The wrist joints of a welding robot are closed by thin plastic caps over a foam gasket. Four screws alone would press only at four spots, so a part is needed on top that spreads their force round the brim.

Datum is the top of the cap's brim. The housing is 82 mm across. The cap's middle, 64.3 mm across, rises 2.3 mm above the brim and should end up about flush with your part. The screws are M2.5 × 8 with button heads, 4.7 mm across and 1.4 mm high, four on a 72 mm circle. The housing's threads begin 3 mm below the datum and need 4 mm of screw.

It is in full view, near spatter, and must not keep burning. People brush against it, so no heads may stand out. 1,800 a year.

A flat ring, 8.3 mm wide and 2.5 mm thick, covers the brim and presses it down between the screws. It is moulded in PC-ABS of flame class V0, coloured through in orange; at this volume a simple open-and-shut mould serves.

The screws fix the height of their seats. Of 8 mm, 3 go to brim and gasket and 4 to the thread, which leaves 1 mm of plastic under the head. Above that, a 4.9 mm counterbore, 1.5 mm deep, hides the 1.4 mm head.

The ring is 81.6 mm outside, just inside the housing's edge, and its outer top edge is rounded to 1 mm. The 65 mm bore leaves 0.35 mm round the cap's raised middle and widens slightly towards the top for draft. The top stands 0.2 mm above the cap.

The model, in FreeCAD:

```python
"""Small cap ring."""

import math

import FreeCAD as App
import Part
from FreeCAD import Vector

CLEAR = {2: 2.4, 2.5: 2.9, 3: 3.4, 4: 4.5, 5: 5.5, 6: 6.6, 8: 9}
d = 82
ring_bore = 65
cap_screws = 4
cap_circle = 72
RING_HIGH = 2.5
CAP_SCREW = (2.5, 8)


def polar(radius, angle, z=0):
    return Vector(radius * math.cos(math.radians(angle)), radius * math.sin(math.radians(angle)), z)


def angles(count, start=0):
    return [start + 360 * k / count for k in range(count)]


def circle_of(diameter, count, start=0, z=0):
    return [polar(diameter / 2, a, z) for a in angles(count, start)]


def cap_points(z):
    return circle_of(cap_circle, cap_screws, 180 / cap_screws, z)


ring = Part.makeCone((d - 0.4) / 2, (d - 0.5) / 2, RING_HIGH)
top_edge = [e for e in ring.Edges if abs(e.CenterOfMass.z - RING_HIGH) < 0.01]
ring = ring.makeFillet(1, top_edge)
ring = ring.cut(Part.makeCone(ring_bore / 2, (ring_bore + 0.2) / 2, RING_HIGH))

for p in cap_points(0):
    ring = ring.cut(Part.makeCylinder(CLEAR[CAP_SCREW[0]] / 2, 2, p))
for p in cap_points(1):
    ring = ring.cut(Part.makeCone(2.45, 2.5, RING_HIGH - 1, p))

result = ring
Part.show(result)
```
